The equipment room of a battery container blows its warm air out through the end wall. This job is that wall's outer sheet.

**Frame:** 2114 mm between the corner posts and 2500 mm between the rails. These members reach from 2 to at least 162 mm inside the envelope's end face, and the sheet stays within that depth.

**Vent box:** 1200 mm wide, 500 mm high and 120 mm deep, starting 8 mm inside the envelope. It is centred between the posts, with its middle 2070 mm above the bottom rail. With louvre, fan plate and two fans it weighs about 9 + 12.5 + 22 + 11 = 55 kg, and the sheet carries it.

**Earth pad:** 60 x 60 x 20 mm, outside on the sheet. Its centre is 60 mm from the lane-side post and 30 mm above the bottom rail. It mustn't stick out of the envelope.

Rain and dust drive against the wall. We need 200 a year.

A thin sheet has to span 2500 mm and hold 55 kg near its top. I corrugate 1.6 mm S235 with seven upright waves, 36 mm deep at 278 mm pitch. Laid flat it is 2240 mm wide, more than coil of this thickness, so it is made of two upright strips. They are cut by laser, pressed and trimmed, butt welded along the middle crest, then welded into the frame and painted.

The opening is 1202 x 502 mm. Cut to the vent box's own outline, 1200 x 500 mm, it would leave the folded box no play to slide in, so I give it 1 mm on each side; the weld bridges this gap. The profile lies between 14 and 52 mm inside the envelope, and the box's sides between 8 and 128 mm. The wavy edge therefore meets the box's sides along its whole length and can be welded all round, which keeps rain out and spreads the weight.

Beside the opening 456 mm of full-height sheet remains at each post, and 179 mm above it up to the top rail.

The waves stop 119 mm short of each post. The earth pad lies on this flat, between 30 and 90 mm from the post. As the flat is 50 mm inside the envelope, the 20 mm pad stays 30 mm inside.

The model, in build123d:

```python
"""Vented end wall. Seen from outside, x runs right from the left post, y inward from the crests, 14 mm inside the envelope, and z up from the top of the bottom rail, 230 mm over the ground."""

from build123d import *

def pair(apart, middle=0):
    return (middle - apart / 2, middle + apart / 2)


def row(count, pitch, middle=0):
    return [middle + (k - (count - 1) / 2) * pitch for k in range(count)]


def span(ends):
    return ends[1] - ends[0]


def mid(ends):
    return (ends[0] + ends[1]) / 2


W = 2438
CORNER_W = 162
INNER = CORNER_W  # inner face of rails and posts
BASE_Z, TOP_Z = (30, 230), (2730, 2870)  # bottom and top rails
WALL_Z = (BASE_Z[1], TOP_Z[0])
ROOM_Y = (INNER, W - INNER)
WALL_T = 1.6
WAVE, WAVE_CREST, WAVE_SLOPE, WAVE_DEPTH = 278, 72, 68, 36
VENT_W = 1200
VENT_H = 500
VENT_Z = 2300
VENT_PLAY = 1  # on each side, so that the folded vent box slides in; the weld bridges it
CUT = Mode.SUBTRACT


def folded(path, t):
    """Section of sheet t thick that lies left of the path, bent at each corner to an inside radius of t."""
    points = [Vector(*p) for p in path]
    ways = [(b - a).normalized() for a, b in zip(points, points[1:])]
    lefts = [Vector(-w.Y, w.X) for w in (ways[0], *ways, ways[-1])]
    others = [p + (a + b) * (t / (1 + a.dot(b))) for p, a, b in zip(points, lefts, lefts[1:])]
    bends = [(q, p) if a.cross(b).Z > 0 else (p, q) for p, q, a, b in zip(points[1:], others[1:], ways, ways[1:])]
    with BuildSketch() as section:
        Polygon(*points, *reversed(others), align=None)
        for corners, radius in zip(zip(*bends), (t, 2 * t)):
            fillet([v for v in section.vertices() if any((Vector(v) - c).length < 0.001 for c in corners)], radius)
    return section.sketch


def block(xs, ys, zs, mode=Mode.ADD):
    with Locations((mid(xs), mid(ys), mid(zs))):
        Box(abs(span(xs)), abs(span(ys)), abs(span(zs)), mode=mode)


def wave(width):
    """Section of a corrugated wall: crests on y = 0, centred, with a flat at each end."""
    foot = WAVE_CREST / 2 + WAVE_SLOPE
    crests = row(int(width // WAVE), WAVE, width / 2)
    folds = [(x + dx, y) for x in crests for dx, y in ((-foot, WAVE_DEPTH), (-WAVE_CREST / 2, 0), (WAVE_CREST / 2, 0), (foot, WAVE_DEPTH))]
    return [(0, WAVE_DEPTH), *folds, (width, WAVE_DEPTH)]


def corrugated_wall(width, *openings):
    """openings: the ends of each, along the wall and over the ground."""
    with BuildPart() as wall:
        extrude(folded(wave(width), WALL_T), span(WALL_Z))
        for along, heights in openings:
            block(along, (-1, 2 * WAVE_DEPTH), [z - WALL_Z[0] for z in heights], CUT)
    return wall.part


result = corrugated_wall(span(ROOM_Y), (pair(VENT_W + 2 * VENT_PLAY, span(ROOM_Y) / 2), pair(VENT_H + 2 * VENT_PLAY, VENT_Z)))
```
